We need a nut that squeezes a soft packing round the paint needle of a spray gun and can be tightened as the packing wears.

Zero is the floor of the packing's bore; measure outward. The bore is 7.25 mm, tapped M8 × 0.75 from 2 mm to its mouth at 10.5 mm. The packing is a PTFE ring 7.2 mm outside and 3 mm long, resting on the floor. A 3 mm needle runs through the middle and slides 3.5 mm. The trigger can swing to within 21 mm of the floor, and an open spanner has to reach the nut from the side, in the gap between the mouth and the trigger.

It will be washed in cellulose thinner. Quantity is 30,000 a year.

The nut must push 7.5 mm down a bore yet offer its flats outside, so it is a long threaded sleeve with a hexagon at the outer end. Free-cutting brass C360 hexagon bar gives the flats without milling; the nut is turned from it and nickel plated against thinner and handling.

It is 16.5 mm long and ends 19.5 mm from the floor, 1.5 mm inside the trigger's limit. The 9 mm hexagon is 4 mm thick and starts 5 mm outside the mouth, where a spanner reaches it. A plain nose 1 mm long, turned below the thread's root, enters ahead of the thread and presses the packing. With new packing the thread can advance 2 mm before it reaches the end of the tapping, and that is the take-up for wear.

The 3.2 mm hole leaves 0.1 mm all round the needle, so the packing alone touches it.

The part in OpenSCAD (millimetres):

```openscad
// Packing nut. Z runs outward from the tip of its nose, which stands 3 mm from the bore's floor on new packing.

$fn = 96;
eps = 0.01;

M8 = [8, 0.75];
NEEDLE_HOLE = 3.2;
PACKING_AF = 9;
PACKING_HEX = 4;
PACKING_NOSE = 1;
PACKING_NUT_LENGTH = 16.5;

// A solid round Z through corners [diameter, z], closed along the axis.
module turned(corners) {
    rotate_extrude()
        polygon(concat(
            [[0, corners[0][1]]],
            [for (c = corners) [c[0] / 2, c[1]]],
            [[0, corners[len(corners) - 1][1]]]
        ));
}

// The diameter of a thread's relief and of its first chamfer.
function core(thread) = round(10 * (thread[0] - 1.4 * thread[1])) / 10;

function relief(thread) = round(10 * max(1.5 * thread[1], 1.5)) / 10;

// A male thread with a chamfer at its end, and a relief at its shoulder.
// It reaches eps into the shoulder.
module stud(thread, shoulder, end) {
    d = thread[0];
    way = end > shoulder ? 1 : -1;
    start = shoulder + way * relief(thread);
    turned([
        [core(thread), shoulder - way * eps],
        [core(thread), start],
        [d, start],
        [d, end - way * (d - core(thread)) / 2],
        [core(thread), end]
    ]);
}

// A length of hexagon bar with its corners turned off at 30 degrees.
module hexagon(af, low, high) {
    rise = 0.11 * af * tan(30);
    intersection() {
        translate([0, 0, low - eps])
            cylinder(h = high - low + 2 * eps, d = af / cos(30), $fn = 6);
        turned([
            [0.96 * af, low],
            [1.18 * af, low + rise],
            [1.18 * af, high - rise],
            [0.96 * af, high]
        ]);
    }
}

difference() {
    union() {
        hexagon(PACKING_AF, PACKING_NUT_LENGTH - PACKING_HEX, PACKING_NUT_LENGTH);
        stud(M8, PACKING_NUT_LENGTH - PACKING_HEX, PACKING_NOSE);
        cylinder(h = PACKING_NOSE + eps, d = core(M8));
    }
    translate([0, 0, -eps])
        cylinder(h = PACKING_NUT_LENGTH + 2 * eps, d = NEEDLE_HOLE);
}
```
